The steering tiller of a driverless truck needs a base across the drive end. The tiller's vertical axis is the datum; x points forward, y across.

It rests on two ledges, y = ±310 to ±350, tapped M8 at x = -45 and 65, y = ±330. The ledges are welded in and won't be exact. On top stands the bearing housing, held by four M8 on a 134 mm circle; its lower bearing, 100 mm outside, is open underneath and must be kept in. A circlip 80 mm across passes below. An angle sensor hangs underneath on two M4, y = ±58. Two hood posts screw in with M8 at x = 70, y = ±268. Two posts that stop the tiller's swivel, 30 mm across and 125 mm high, are welded on top at x = 30, y = ±93. A gauge lead drops at x = 45, y = -205.

Room is x = -90 to 120 between walls 700 mm apart. An operator may push sideways with 300 N, 600 mm above it. 60 a year.

A flat bridge is enough: 12 mm S355, lasered, drilled and tapped, then painted with the threads masked once the two stop posts are welded on. The tapped holes are drilled because the M4 cores, 3.3 mm, are too small to laser in 12 mm plate. It measures 175 x 684 mm, which leaves 8 mm to each wall.

The central hole is 92 mm. The circlip passes through it, yet a 4 mm rim remains under the 100 mm bearing ring and holds it in the housing, so no separate cover is needed.

That hole is also the weakest section. A push of 300 N at 600 mm gives 180 N m, half to each side. Across the remaining 83 mm that is 90 N m / 1,990 mm³ = 45 MPa.

The ledge holes are 10 mm for M8 screws, so the plate can find its place on the welded ledges. Housing, hood posts and sensor screw straight into the plate, so no nuts have to be held from below. A 24 mm hole lets the gauge lead through.

The part in build123d (millimetres):

```python
"""Tiller plate."""

from math import cos, radians, sin
from build123d import *

def grid(us, vs):
    return [(u, v) for u in us for v in vs]


def pair(v):
    return (-v, v)


def ring(radius, count, start=0):
    return [(radius * cos(radians(start + 360 * k / count)), radius * sin(radians(start + 360 * k / count))) for k in range(count)]


NOSE_T = 12
NOSE_Y = 362
NOSE_IN = NOSE_Y - NOSE_T
HOOD_SCREWS, GAUGE = grid([70], pair(268)), (45, -205)
TILLER_PLATE_T = 12
LEDGE_SIZE = (160, 40, 20)
LEDGE_X = 10
LEDGE_PITCH = 110
LEDGE_Y = NOSE_IN - LEDGE_SIZE[1] / 2
LEDGE_SCREWS = grid((LEDGE_X - LEDGE_PITCH / 2, LEDGE_X + LEDGE_PITCH / 2), pair(LEDGE_Y))
HOUSING_SCREWS = ring(67, 4, 45)
SENSOR_SCREWS = ring(58, 2, 90)


def oblong(u0, u1, v0, v1, r=0):
    return [(u0, v0, r), (u1, v0, r), (u1, v1, r), (u0, v1, r)]


def figure(points, plane=Plane.XY):
    """A polygon with rounded corners."""
    with BuildSketch(plane) as sketch:
        Polygon(*[p[:2] for p in points], align=None)
        for p in points:
            if len(p) > 2 and p[2]:
                fillet(sketch.vertices().sort_by_distance((p[0], p[1], 0))[0], p[2])
    return sketch.sketch


def block(x0, x1, y0, y1, z0, z1, r=0, mode=Mode.ADD):
    extrude(figure(oblong(x0, x1, y0, y1, r), Plane.XY.offset(z0)), z1 - z0, mode=mode)


def rod(d, z0, z1, at=((0, 0),), on=Location(), mode=Mode.ADD):
    with Locations(*[on * Pos(u, v, (z0 + z1) / 2) for u, v in at]):
        Cylinder(d / 2, abs(z1 - z0), mode=mode)


def bore(d, z0, z1, at=((0, 0),), on=Location()):
    rod(d, z0, z1, at, on, Mode.SUBTRACT)


def holes(d, at=((0, 0),), on=Location()):
    bore(d, -2500, 2500, at, on)


with BuildPart() as plate:
    block(-80, 95, -342, 342, 0, TILLER_PLATE_T, 10)
    holes(92)
    holes(8, [*HOUSING_SCREWS, *HOOD_SCREWS])
    holes(4, SENSOR_SCREWS)
    holes(10, LEDGE_SCREWS)
    holes(24, [GAUGE])

result = plate.part
```
